Carry a pan-tilt camera head above a tracked robot, with the lens at least 1 m above the ground. The mast's lower end stands 141 mm above the ground in a flange socket 32.2 mm wide and 3 mm deep, and is joined to it round the flange's top. Inside the foot stands a cable plug 20 mm thick and 46 mm high, with a 24 mm shoulder at its bottom that reaches 0.8 mm into the mast. Its two cables, 4 and 2.6 mm thick, go up inside and must come out at the back below the head, through a closed rubber grommet made for a 13 mm hole in 2 mm sheet. The head's base plugs 20 mm into the top with a 27.7 mm spigot, and has M4 threads facing fore and aft, 10 mm below the rim. The lens sits 169 mm above that rim. Someone may pull the top sideways with 50 N. It lives outdoors; 40 a year.

A plain round tube does three jobs here: it stands the bending, hides the cables and needs only a saw and a drill jig. I choose 32 × 2 mm stainless steel 304, which welds to the flange and can be polished instead of painted.

At 855 mm long it brings the lens to 1,165 mm. The 50 N pull gives 50 × 852 / 1,331 mm³ = 32 MPa at the weld, and bends the tube by about 2.5 mm at its top. The 28 mm inside clears the plug by 4 mm all round, and its shoulder by 2 mm.

Two 4.5 mm holes near the rim pass the head's screws. The cables leave through a 13 mm hole in the back wall, 46 mm below the rim. That is clear of the head's 20 mm plug-in length, and high up, where the bending is small.

The model, in CadQuery:

```python
"""Mast. Its lower end lies on z = 0, 141.2 mm above the ground, and its back faces +y. MAST_TOP, MAST_SCREW_Z and MAST_OUTLET_Z are heights above the ground."""

import cadquery as cq

CLEAR = {2: 2.4, 2.5: 2.9, 3: 3.4, 4: 4.5, 5: 5.5, 6: 6.6}
HULL_TOP = 132
DECK_T = 3
GASKET_GAP = 3.2
DECK_Z = HULL_TOP + GASKET_GAP
DECK_TOP = DECK_Z + DECK_T
MAST_D = 32
MAST_TOP = 996
MAST_WALL = 2
MAST_FLANGE_T = 6
MAST_SCREW_Z = 986
SOCKET_DEPTH = 3
MAST_OUTLET_Z, OUTLET_HOLE = 950, 13
MAST_Z = DECK_TOP + MAST_FLANGE_T - SOCKET_DEPTH

mast_screws = (
    cq.Workplane("XZ", origin=(0, 0, MAST_SCREW_Z - MAST_Z))
    .circle(CLEAR[4] / 2)
    .extrude(MAST_D, both=True)
)
mast_outlet = (
    cq.Workplane("XZ", origin=(0, 0, MAST_OUTLET_Z - MAST_Z))
    .circle(OUTLET_HOLE / 2)
    .extrude(-MAST_D)
)

mast = (
    cq.Workplane("XY")
    .circle(MAST_D / 2)
    .circle(MAST_D / 2 - MAST_WALL)
    .extrude(MAST_TOP - MAST_Z)
    .cut(mast_screws)
    .cut(mast_outlet)
)

result = mast
```
